- Connects a robot's shoulder joint to its upper arm tube. All lengths are along the common axis from the mouth of the joint's socket.
- Joint side: socket of 166 bore, 16 deep, in a housing of 184 diameter. Ten countersunk M6 x 16 screws, their heads 0.3 under the surface, come in radially 8 mm inside the mouth, at 30° spacing from 15°; the two places either side of 180° are left out. The socket's wall is 6.5 thick at the screws, and a rubber band over them, 16 wide and 2.5 thick, brings it out to 184.
- Tube side: 130 outside, 114 bore, starting at 60. It has 6 mm pin holes at 80 and 120, on the 0° side.
- Bending: 1,600 N m when a brake slips, about the line from 0° to 180°.
- A 7 mm cable and an air line with an 11 mm union pass through the middle.
- The arm brushes past people, so no steps that catch a sleeve.
- 200 a year, and the joint must come off for repair.

Every surface that matters here is round, so the piece is turned from a ring of 6061-T6, then drilled and tapped in a jig.

A 165.9 mm spigot enters the socket with 0.1 mm of play. Its wall is 13 mm thick, so an M6 screw gets 9.8 mm of thread in aluminium. At 1,600 N m the most loaded of ten screws carries less than 1,600 / (5 x 0.083) = 3.9 kN in shear.

An 18 mm collar continues the housing's 184 mm, and a cone leads down to 131 mm at the tube.

The tube is bonded, since welding would soften both pieces. The pilot is 113.6 mm across, for a 0.2 mm bond line, and 80 mm long: 1,600,000 / (π x 56.8² x 80) = 2 MPa. Two 6 mm holes in its 5 mm wall take the pins. The bore narrows from 140 to 103.6 mm, which leaves plenty of room for cable and air.

The model, in FreeCAD:

```python
"""Flare L."""

from math import cos, hypot, radians, sin

import FreeCAD as App
import Part
from FreeCAD import Vector

SPIGOT = 0.1

radius = 92
rim = 16
socket = 166
rim_screws = (12, 6)  # count, m

UPPER_TUBE = (130, 8)
FLARE = (18, 60, 140)
LAP = (80, 5)  # a flare's pilot, which is bonded into the tube: length, wall
BOND_LINE, LINK_PIN = 0.2, (6, 12)  # two pins in line on the neutral axis of each lap clock it and back up the bond; in this piece they lie on the 0° side


def drill(at, along, d, depth):
    """A hole from the point at, into the metal."""
    return Part.makeCylinder(d / 2, depth + 0.5 + 0.6, at - along * 0.5, along)


def contour(*points):
    """The half section of a turned piece, as (diameter, z); a third number chamfers that corner."""
    out = []
    for before, (d, z, *chamfer_size), after in zip(points[-1:] + points[:-1], points, points[1:] + points[:1]):
        if not chamfer_size:
            out.append(Vector(d / 2, 0, z))
            continue
        for d1, z1, *_ in (before, after):
            share = chamfer_size[0] / hypot((d1 - d) / 2, z1 - z)
            out.append(Vector(d / 2 + share * (d1 - d) / 2, 0, z + share * (z1 - z)))
    return out


def turned(section):
    half = Part.Face(Part.makePolygon(section + section[:1]))
    return half.revolve(Vector(0, 0, 0), Vector(0, 0, 1), 360)


def radial(d):
    """Where the screws of a socket cross the diameter d, and their way in."""
    count = rim_screws[0]
    angles = [radians(180 / count + 360 * k / count) for k in range(count)]
    ways = [Vector(-cos(a), -sin(a), 0) for a in angles if cos(a) > -0.94]  # the large ring lacks the two either side of 180°; the gap clocks the joint
    return [(way * (-d / 2) + Vector(0, 0, -rim / 2), way) for way in ways]


def flare_section():
    """A link's end: a spigot for the socket, a collar, a cone, and a long pilot in the tube."""
    return contour(
        (bore, z, 1), (spigot, z, 1), (spigot, 0), (2 * radius, 0), (2 * radius, collar),
        (2 * radius - 8, collar + 6), (d + 1, length), (pilot, length), (pilot, end, 1),
        (pilot - 2 * lap_wall, end, 0.5), (pilot - 2 * lap_wall, length - 6), (bore, collar))


def flare_holes():
    screws = [drill(at, way, rim_screws[1], (socket - bore) / 2) for at, way in radial(spigot)]
    pins = [drill(Vector(pilot / 2, 0, length + k * lap / 4), Vector(-1, 0, 0), LINK_PIN[0], lap_wall) for k in (1, 3)]
    return screws + pins


(collar, length, bore), (d, wall), (lap, lap_wall) = FLARE, UPPER_TUBE, LAP
spigot, pilot, z, end = socket - SPIGOT, d - 2 * (wall + BOND_LINE), 0.5 - rim, length + lap

section = flare_section()
holes = flare_holes()

piece = turned(section).cut(holes)

result = piece
Part.show(result)
```
